Two air bearings, 400 a year, carry the drive side of a measuring bridge on a lapped granite strip 96 mm wide. Each must float on about 10 µm of air at 0.4 MPa and stand 1625 N when the bridge stops hard. An 8 mm steel ball, its centre 16 mm above the granite, presses on the middle of the pad and lets it align itself; the wall above starts at 16 mm. Air arrives through a 5 mm tube, 28 mm off centre, whose end sits 8 mm above the granite, and leaves through a bought jewel nozzle, 2 mm across and 3 mm long, in the middle of the face. The pad must not hammer, and must survive touching the stone when the air is off.

At 1625 N an 86 mm disc needs a mean pressure of 0.28 MPa, 70 % of the supply, and leaves 5 mm of granite on each side. It is turned from 6061-T6, 14 mm thick, then hard-anodised against wear and lapped.

The ball sits in a 90° cone in the back. The tube's hole meets a gallery drilled in from the rim, 5 mm above the granite, which feeds the nozzle; an M5 thread takes the plug that closes it. From the nozzle four spokes lead to a ring groove of 36 mm radius, which spreads the pressure evenly round the ball.

With the cone and the grooves alone, the pad would get no air. The tube's hole is 5.05 mm across, 28 mm off centre and 6 mm deep from the back, with a 2 mm hole on from its floor to 9 mm. The gallery, 4.2 mm across, comes from the rim on that side, 45 mm deep and tapped M5 for the first 6.5 mm. The nozzle's hole is 2.05 mm across and 5 mm deep, in the middle of the face.

The grooves are vees only 0.14 mm deep. They hold about 7 mm³ against 58 mm³ in the film, and so little trapped air keeps the pad from hammering.

Held at its middle and pressed all over, the disc bends about 5 µm at the rim under peak load. The face is therefore lapped 4 µm hollow, so that load flattens it.

The model, in OpenSCAD:

```openscad
// Foot pad.

$fn = 360;

FILM = 0.01;
PAD_T = 14;
BALL_D = 8;
BALL_Z = 16;
PAD_D = 86;
RING = 36;
STEM = 28;
GROOVE = 0.14;
HOLLOW = 0.004;
SEAT = BALL_D / 2 / sin(45);  // from the ball's centre to the point of its 90 degree seat
STEM_Z = 8;  // the end of the air tube
GALLERY_Z = 5;
eps = 0.1;

// The fine 90 degree vee of the grooves, open below the lapped face.
module vee() {
    polygon([
        [-GROOVE - eps, FILM - eps],
        [GROOVE + eps, FILM - eps],
        [0, FILM + GROOVE]
    ]);
}

// A hole down from the back, at the stem.
module stem_bore(d, depth) {
    translate([STEM, 0, PAD_T - depth])
        cylinder(d = d, h = depth + eps);
}

// A hole in from the rim, along the gallery.
module gallery_bore(d, depth) {
    translate([PAD_D / 2 - depth, 0, GALLERY_Z])
        rotate([0, 90, 0])
            cylinder(d = d, h = depth + eps);
}

module holes() {
    stem_bore(5.05, PAD_T - STEM_Z);  // for the air tube
    stem_bore(2, PAD_T - GALLERY_Z);  // from its floor into the gallery
    gallery_bore(4.2, PAD_D / 2 + 2);  // the gallery, to just past the nozzle
    gallery_bore(5, 6.5);  // M5 for its plug
    translate([0, 0, FILM - eps])
        cylinder(d = 2.05, h = GALLERY_Z + eps);  // for the nozzle
}

module pad_profile() {
    radius = PAD_D / 2;
    point = BALL_Z - SEAT;
    polygon([
        [0, FILM + HOLLOW],
        [radius - 0.5, FILM],
        [radius, FILM + 0.5],
        [radius, PAD_T - 0.5],
        [radius - 0.5, PAD_T],
        [PAD_T - point, PAD_T],
        [0, point]
    ]);
}

// A jet in the middle of the lapped face feeds a ring groove through four spokes; the back has a cone for the ball.
//
// The grooves are fine 90 degree vees: they hold far less air than the film, so the pad doesn't hammer.
// The largest pad is lapped to a hollow cone, which its load bends flat.
module air_pad() {
    difference() {
        rotate_extrude() pad_profile();
        rotate_extrude() translate([RING, 0]) vee();
        for (angle = [45, 135])
            rotate([0, 0, angle])
                rotate([90, 0, 0])
                    linear_extrude(height = 2 * RING, center = true) vee();
        holes();
    }
}

air_pad();
```
